We need the body section that carries the brake between a joint's motor housing and its rear cover. Heights run from the lower seam.

Below, the housing has an 80 mm rim and a spigot 75 mm across, 1.2 mm high, with M2.5 threads on a 67 mm circle (48° and every 90°) and a 2.5 mm pin at radius 33, 39°. Motor windings rise to 0.5 mm; the brake's steel must stay 2 mm above them.

The brake hangs 12.7 mm below its mounting face. It is 56 mm across at the top and 57.2 mm at the bottom, brakes with 0.85 N m, and has M2 threads on a 50.5 mm circle at 95°, 215° and 335° for mounting, and at 115°, 235° and 355° for a sensor board above. A sensor hub 35.2 mm across turns with the rotor inside the sleeve, between 15.8 and 18.6 mm up.

The cover has a 78 mm spigot, 1.2 mm long, four M2 screws on a 73 mm circle from 38°, and on that circle at 31° a 2.7 mm hole, 3.5 mm deep, for a 2.5 mm pin that is pressed into the sleeve. Leads and plugs up to 12 × 5.5 mm pass at radius 32.8, within 25° of 90°, 180° and 270°. The drive board's bulk capacitor hangs through at 0°. Yearly need: 1,500.

The height follows from the stack. With the brake's mounting face at 15.3 mm, its steel ends at 2.6 mm, 2.1 mm above the windings. A 2 mm web and 1.2 mm for the cover's spigot make 18.5 mm.

Turned from 6061-T6 bar, the housing's recess and the brake's 56 mm pilot are cut in one chucking, so the brake runs true to the motor. The recess is 1.5 mm deep over a 1.2 mm spigot, so the sleeve seats on its outer rim alone and the visible seam closes. The upper seam has the same relief: in a recess only 1.2 mm deep, the cover's 1.2 mm spigot would have no clearance, and could touch the web before the rim closes. So the web's top is turned 0.3 mm lower outside a diameter of 64 mm, which makes that recess 1.5 mm deep. Inside 64 mm the web keeps its full 2 mm under the brake's screws and the sensor board.

Four curved bays, 10 mm wide, are milled from below and leave 2.75 mm of outer wall. Narrower ways, 9 mm wide, carry on through the web for leads and plugs. The fourth bay lightens the wall, and its way takes the bulk capacitor. The lands between bays hold the screws and pins that join housing and cover. The M2.5 heads sink in 5.5 mm counterbores, 2.8 mm deep from the web's full height, so the 2.5 mm heads end level with the relief.

The part in CadQuery (millimetres):

```python
"""Brake sleeve."""

import math
import cadquery as cq

BODY_D = 80
SLEEVE_L = 18.5
SEAM = 0.2  # edge break at each seam
LEAD = 0.3  # lead-in of seats and spigots
PRESS = 0.02
SPIGOT_L = 1.2
PITCH = {2: 0.4, 2.5: 0.45, 3: 0.5}
CLEARANCE = {2: 2.4, 2.5: 2.9, 3: 3.4}
DOWEL_D, DOWEL_L, DOWEL_CORE, DOWEL_PLAY = 2.5, 6, 2.3, 0.2  # the spigots centre, the dowels only clock
HOUSING_SPIGOT_D = 75
COVER_SPIGOT_D = 78
COVER_PCD, COVER_SCREWS, COVER_ANGLE = 73, 4, 38
COVER_DOWEL_ANGLE = COVER_ANGLE - 7
SLEEVE_BORE, WEB_BORE, WEB_T = 60, 43, 2
SPIGOT_RELIEF = 0.3  # both seams close on their rims alone, and the spigots only centre
COVER_RELIEF_D = 64  # outside this the web's top lies lower, clear of the cover's spigot and screw lugs
SLEEVE_RECESS = SPIGOT_L + SPIGOT_RELIEF
WEB_TOP = SLEEVE_L - SPIGOT_L
WEB_UNDER = WEB_TOP - WEB_T
BAYS, BAY_ANGLE = 4, 90  # the bays lighten the wall and carry the leads
BAY_R, BAY_W, BAY_SPAN = 32.25, 10, 44
WAY_R = 32.6
WAY_W = 9
SLEEVE_PCD, SLEEVE_ANGLE = 67, COVER_ANGLE + 10
SLEEVE_SINK_D, SLEEVE_SINK_T = 5.5, 2.8  # DIN 974-1 for an M2.5 cap screw
SLEEVE_DOWEL_R, SLEEVE_DOWEL_ANGLE = 33, SLEEVE_ANGLE - 9
COVER_THREAD_L = 5.6
BRAKE_D = 56
BRAKE_PCD = 50.5
MOUNT_ANGLES, POST_ANGLES = ([a + 120 * k for k in range(3)] for a in (80, 100))
LEAD_ANGLE = 45
BRAKE_ANGLE = BAY_ANGLE + 90 - LEAD_ANGLE


def polar(r, angle):
    return r * math.cos(math.radians(angle)), r * math.sin(math.radians(angle))


def circle_of(pcd, angles):
    return [polar(pcd / 2, a) for a in angles]


def spread(count, start=0):
    return [start + k * 360 / count for k in range(count)]


def corners(section):
    """A section's (diameter, z[, chamfer]) corners as (radius, z) points, with the chamfers cut."""
    plain = [cq.Vector(p[0] / 2, p[1]) for p in section]
    points = []
    for k, (corner, here) in enumerate(zip(section, plain)):
        sides = (plain[k - 1], plain[(k + 1) % len(plain)])
        points += [here + (side - here).normalized() * corner[2] for side in sides] if len(corner) > 2 else [here]
    return [(p.x, p.y) for p in points]


def kidney(r, width, start, span):
    """A curved slot about the axis."""
    inner, outer = r - width / 2, r + width / 2
    middle, end = start + span / 2, start + span
    return (
        cq.Workplane("XY")
        .moveTo(*polar(inner, start))
        .threePointArc(polar(inner, middle), polar(inner, end))
        .tangentArcPoint(polar(outer, end), relative=False)
        .threePointArc(polar(outer, middle), polar(outer, start))
        .tangentArcPoint(polar(inner, start), relative=False)
        .close()
    )


def level(z):
    return cq.Workplane("XY", origin=(0, 0, z))


def core_depth(m, thread_l):
    return thread_l + 3 * PITCH[m]


SLEEVE_HOLES = circle_of(SLEEVE_PCD, spread(BAYS, SLEEVE_ANGLE))
COVER_HOLES = circle_of(COVER_PCD, spread(COVER_SCREWS, COVER_ANGLE))
SLEEVE_DOWEL = polar(SLEEVE_DOWEL_R, SLEEVE_DOWEL_ANGLE)
COVER_DOWEL = polar(COVER_PCD / 2, COVER_DOWEL_ANGLE)
DOWEL_SEAT, DOWEL_SOCKET = (DOWEL_D - PRESS, DOWEL_L / 2), (DOWEL_D + DOWEL_PLAY, DOWEL_L / 2 + 0.5)  # diameter, depth
MOUNT_HOLES, POST_HOLES = (circle_of(BRAKE_PCD, [BRAKE_ANGLE + a for a in some]) for some in (MOUNT_ANGLES, POST_ANGLES))
BRAKE_PILOT_L = 1.8
SLEEVE_SECTION = [
    (HOUSING_SPIGOT_D, 0, LEAD), (BODY_D, 0, SEAM), (BODY_D, SLEEVE_L, SEAM),
    (COVER_SPIGOT_D, SLEEVE_L, SEAM), (COVER_SPIGOT_D, WEB_TOP - SPIGOT_RELIEF), (COVER_RELIEF_D, WEB_TOP - SPIGOT_RELIEF),
    (COVER_RELIEF_D, WEB_TOP), (WEB_BORE, WEB_TOP, LEAD), (WEB_BORE, WEB_UNDER),
    (BRAKE_D, WEB_UNDER), (BRAKE_D, WEB_UNDER - BRAKE_PILOT_L, 0.5), (SLEEVE_BORE, WEB_UNDER - BRAKE_PILOT_L),
    (SLEEVE_BORE, SLEEVE_RECESS, 0.5), (HOUSING_SPIGOT_D, SLEEVE_RECESS)]

sleeve = cq.Workplane("XZ").polyline(corners(SLEEVE_SECTION)).close().revolve(360, (0, 0, 0), (0, 1, 0))
for start in spread(BAYS, BAY_ANGLE - BAY_SPAN / 2):
    sleeve = sleeve.cut(kidney(BAY_R, BAY_W, start, BAY_SPAN).extrude(WEB_UNDER))
    sleeve = sleeve.cut(kidney(WAY_R, WAY_W, start, BAY_SPAN).extrude(WEB_TOP))

sleeve = (
    sleeve.copyWorkplane(level(WEB_TOP))
    .pushPoints(SLEEVE_HOLES)
    .cboreHole(CLEARANCE[2.5], SLEEVE_SINK_D, SLEEVE_SINK_T, WEB_TOP)
    .copyWorkplane(level(WEB_TOP))
    .pushPoints(COVER_HOLES)
    .cboreHole(2 - PITCH[2], 2, COVER_THREAD_L, core_depth(2, COVER_THREAD_L))
    .copyWorkplane(level(WEB_TOP))
    .pushPoints(MOUNT_HOLES + POST_HOLES)
    .hole(CLEARANCE[2], WEB_T)
    .copyWorkplane(level(WEB_TOP))
    .pushPoints([COVER_DOWEL])
    .cboreHole(DOWEL_CORE, *DOWEL_SEAT, DOWEL_SEAT[1] + 0.6)
    .copyWorkplane(level(SLEEVE_RECESS))
    .pushPoints([SLEEVE_DOWEL])
    .circle(DOWEL_SOCKET[0] / 2)
    .cutBlind(DOWEL_SOCKET[1])
)

result = sleeve
```
